We need the forearm of a 210 kg robot: a hollow link with drive shafts running through it. Datum: its root face, z forward along its axis, in mm.
- Root: bolts to a housing with a 150 pilot bore and twelve M10 on a 228 circle; on each side they lie 15, 45 and 75° above level and 15, 45 and 62° below. A 38 mm strut of the housing ends in the same plane, 189 below the axis and 54 to the right. Beside it the housing has a flat in that plane, from 58 right to 134 left of the axis and down to 219 below it.
- Front: a reducer seats at z 764; body 186, twelve M8 on a 206 circle. It is greased through two M6 ports at z 732, on the left.
- Top: six M8 threads, in pairs 54 apart at z 190, 360 and 528.
- A 51 mm shaft turns inside. Its bearing, 80 × 16, sits at z 0 to 16; a 72 × 8 seal at z 716 to 724 keeps the reducer's grease out of the link.
- Load: 2,060 N at z 1,700 and 700 N at z 1,060, in any direction across the axis. With the wrist bent square, the 2,060 N acts at z 1,060 instead and also twists the link with 1,330 N m. Peaks are 2.4 times as high.
- Each kilogram loads the elbow drive, so it must be light.
- 1,500 a year.

Low weight and a hollow shape with flanges point to a cored sand casting in aluminium A356, heat-treated to T6. The body is a tube, 138 outside and 110 inside. At its root end the loads bend it with 4.0 kN m; over a section modulus of 154,000 mm³ that is 26 MPa, and 63 at peak, which needs a fatigue test. With the wrist bent square, the twist adds 4 MPa of shear, but the bending falls to 18 MPa, so the straight arm governs.

The tube flares into a 262 mm root flange and a 228 mm front rim. Below it a keel runs from the tube down to the housing's strut. It bears on the strut and the flat beside it in compression when the load hangs down; the other way, the twelve screws take the pull.

A 12 mm wall near the front holds the seal. The root bearing is pressed into a bore with a groove for a circlip. Ahead of it, at z 23 to 30, a lip is bored to 58 along with the bearing's seat, which gives the turning shaft 3.5 mm all round. Left as cast at 53, it would give only 1, less than a sand core can err in size and place. M10 holes are sunk for hard washers, which spread the load on the soft metal. Six M8 pads stand on top.

The part in CadQuery (millimetres):

```python
"""Forearm, from its root face: z runs forward, y up and x to the left.

STRUT is measured from the elbow in the robot's frame, where z is up.
"""

import math
import cadquery as cq


def polar(radius, angle):
    return radius * math.cos(math.radians(angle)), radius * math.sin(math.radians(angle))


def both_sides(half):
    return half + [(-x, y) for x, y in reversed(half)]


DRILL_POINT, TAP_RUN_OUT = 0.3, 2.5  # in diameters and in pitches
STOCK, BORE_STOCK = 3, 5  # on cast faces, and on the diameter of cored bores
LEAD_IN = 0.8
PRESS = 0.03
PILOT_PLAY = 0.04
ELBOW_UP = 225
FOREARM_JOINT = 224  # from the elbow's axis forward to the root face
J4R_BODY, J4R_PCD, J4R_COUNT, J4R_SCREW = 186, 206, 12, 8
REDUCER_SPIGOT = 14
ROOT_BEARING_OD, ROOT_BEARING_WIDTH = 80, 16
ROOT_WASHER_OD = 20
ROOT_CLIP_OD, ROOT_GROOVE_WIDE = 83.5, 2.65  # as it sits in its groove
J4_SEAL_OD, J4_SEAL_WIDTH = 72, 8

CASE_PILOT = 150
ROOT_SCREWS = both_sides([polar(114, a) for a in (-62, -45, -15, 15, 45, 75)])  # a straight driver passes beside the keel
STRUT_D, STRUT = 38, [(-54, -FOREARM_JOINT, 36), (0, -412, 166)]
ROOT_FLANGE, TUBE_D, TUBE_BORE, FOREARM_LONG, ROOT_SPIGOT, ROOT_LIP = 19, 138, 110, 764, 5, 58
ROOT_CORED = ROOT_BEARING_OD - BORE_STOCK - 2
SEAL_WALL = (712, 724)  # keeps the front reducer's grease out of the tube
J4_PORTS, PORT_PLACE, PORT_BOSS = (-60, 0), (102, 0, 732), (16, 16)

SPIGOT_D = CASE_PILOT - PILOT_PLAY
BEARING_BORE = ROOT_BEARING_OD - PRESS
REDUCER_SEAT = FOREARM_LONG - REDUCER_SPIGOT - 1
SEAL_SEAT = SEAL_WALL[1] - J4_SEAL_WIDTH

# diameters and heights; each fit has a lead-in
FOREARM_BODY = [
    # outside, from the root spigot forward
    (SPIGOT_D - 2 * LEAD_IN, -ROOT_SPIGOT), (SPIGOT_D, -ROOT_SPIGOT + LEAD_IN), (SPIGOT_D, 0), (262, 0),
    (262, ROOT_FLANGE), (194, ROOT_FLANGE), (TUBE_D, 84), (TUBE_D, 700), (208, 742), (228, 746), (228, FOREARM_LONG),
    # the front reducer's bore
    (J4R_BODY + 2 * LEAD_IN, FOREARM_LONG), (J4R_BODY, FOREARM_LONG - LEAD_IN), (J4R_BODY, REDUCER_SEAT),
    (J4R_BODY - BORE_STOCK, REDUCER_SEAT), (J4R_BODY - BORE_STOCK, 748), (172, 744), (140, SEAL_WALL[1]),
    # the seal's wall
    (J4_SEAL_OD + 2 * LEAD_IN, SEAL_WALL[1]), (J4_SEAL_OD, SEAL_WALL[1] - LEAD_IN), (J4_SEAL_OD, SEAL_SEAT),
    (J4_SEAL_OD - BORE_STOCK, SEAL_SEAT), (J4_SEAL_OD - BORE_STOCK, SEAL_WALL[0]),
    # the tube, and the lip that clears the turning shaft
    (TUBE_BORE, SEAL_WALL[0]), (TUBE_BORE, 80), (140, 44), (130, 30), (ROOT_LIP, 30), (ROOT_LIP, 23), (ROOT_CORED, 23),
    # the root bearing's bore and its clip's groove
    (ROOT_CORED, ROOT_BEARING_WIDTH), (BEARING_BORE, ROOT_BEARING_WIDTH), (BEARING_BORE, 0), (ROOT_CLIP_OD, 0),
    (ROOT_CLIP_OD, -ROOT_GROOVE_WIDE), (BEARING_BORE, -ROOT_GROOVE_WIDE), (BEARING_BORE, -ROOT_SPIGOT + LEAD_IN),
    (BEARING_BORE + 2 * LEAD_IN, -ROOT_SPIGOT),
]
TOP_PADS, TOP_PAD_HALF, TOP_PAD_D, TOP_PAD_LEVEL = (190, 360, 528), 27, 28, 77
SIDE_RIB, SIDE_RIB_ANGLE = (60, 73, -6, 6, 76, 708), 152
KEEL_FOOT = (-58, 70, -217, -120, -STOCK, 12)


def block(x0, x1, y0, y1, z0, z1):
    return cq.Workplane("XY", origin=(x0, y0, z0)).box(x1 - x0, y1 - y0, z1 - z0, centered=False)


def turn(profile):
    points = [(d / 2, z) for d, z in profile]
    return cq.Workplane("XZ").polyline(points).close().revolve(360, (0, 0, 0), (0, 1, 0))


def tapped_hole(d, tapped, drill_d, depth):
    """A drilled hole with its point, down from the origin, tapped at its mouth."""
    return turn([(0, 0), (d, 0), (d, -tapped), (drill_d, -tapped), (drill_d, -depth), (0, -depth - DRILL_POINT * drill_d)])


# the keel carries on the elbow's strut
foot, tip = [cq.Vector(x, z - ELBOW_UP, -y - FOREARM_JOINT) for x, y, z in STRUT]
way = foot - tip
strut = cq.Workplane(cq.Plane(origin=tip, normal=way)).circle(STRUT_D / 2).extrude(way.Length + STRUT_D)
web = (
    cq.Workplane("XY")
    .moveTo(foot.x + 52, foot.y - 8)
    .rect(104, 22)
    .workplane(offset=tip.z)
    .moveTo(tip.x + 12, tip.y)
    .rect(24, 16)
    .loft()
)
forearm = strut.union(web).union(block(*KEEL_FOOT)).cut(block(-300, 300, -400, 200, -100, 0))

# top pads and side rib
pad_plane = cq.Workplane("ZX", origin=(0, TOP_PAD_LEVEL, 0))
pad_points = [(z, x) for z in TOP_PADS for x in (TOP_PAD_HALF, -TOP_PAD_HALF)]
forearm = forearm.union(pad_plane.pushPoints(pad_points).circle(TOP_PAD_D / 2).extrude(-28))
for z in TOP_PADS:
    forearm = forearm.union(block(-TOP_PAD_HALF, TOP_PAD_HALF, TUBE_BORE / 2, TOP_PAD_LEVEL - 2, z - 8, z + 8))
forearm = forearm.union(block(*SIDE_RIB).rotate((0, 0, 0), (0, 0, 1), SIDE_RIB_ANGLE))

# the turned body, with the tube kept clear
forearm = forearm.cut(cq.Workplane("XY").circle(TUBE_BORE / 2 + 2).extrude(FOREARM_LONG))
forearm = forearm.union(turn(FOREARM_BODY))

# grease ports, tapped at their mouths
port_boss = cq.Workplane("YZ", origin=PORT_PLACE).circle(PORT_BOSS[0] / 2).extrude(-PORT_BOSS[1])
port = tapped_hole(6, 12, 5, 32).rotate((0, 0, 0), (0, 1, 0), 90).translate(PORT_PLACE)
for a in J4_PORTS:
    forearm = forearm.union(port_boss.rotate((0, 0, 0), (0, 0, 1), a))
for a in J4_PORTS:
    forearm = forearm.cut(port.rotate((0, 0, 0), (0, 0, 1), a))

# root screws
forearm = (
    forearm.copyWorkplane(cq.Workplane("XY", origin=(0, 0, ROOT_FLANGE)))
    .pushPoints(ROOT_SCREWS)
    .cboreHole(12, ROOT_WASHER_OD + 0.5, 5, ROOT_FLANGE + STOCK)
)

# the front reducer's screws
forearm = (
    forearm.copyWorkplane(cq.Workplane("XY", origin=(0, 0, FOREARM_LONG)))
    .polarArray(J4R_PCD / 2, 180 / J4R_COUNT, 360, J4R_COUNT)
    .hole(J4R_SCREW, 30)
)

# tapped holes in the top pads
pad_hole = tapped_hole(8, 14, 6.8, 14 + TAP_RUN_OUT * 1.25).val()
forearm = (
    forearm.copyWorkplane(pad_plane)
    .pushPoints(pad_points)
    .cutEach(lambda loc: pad_hole.moved(loc), True)
)

result = forearm
```
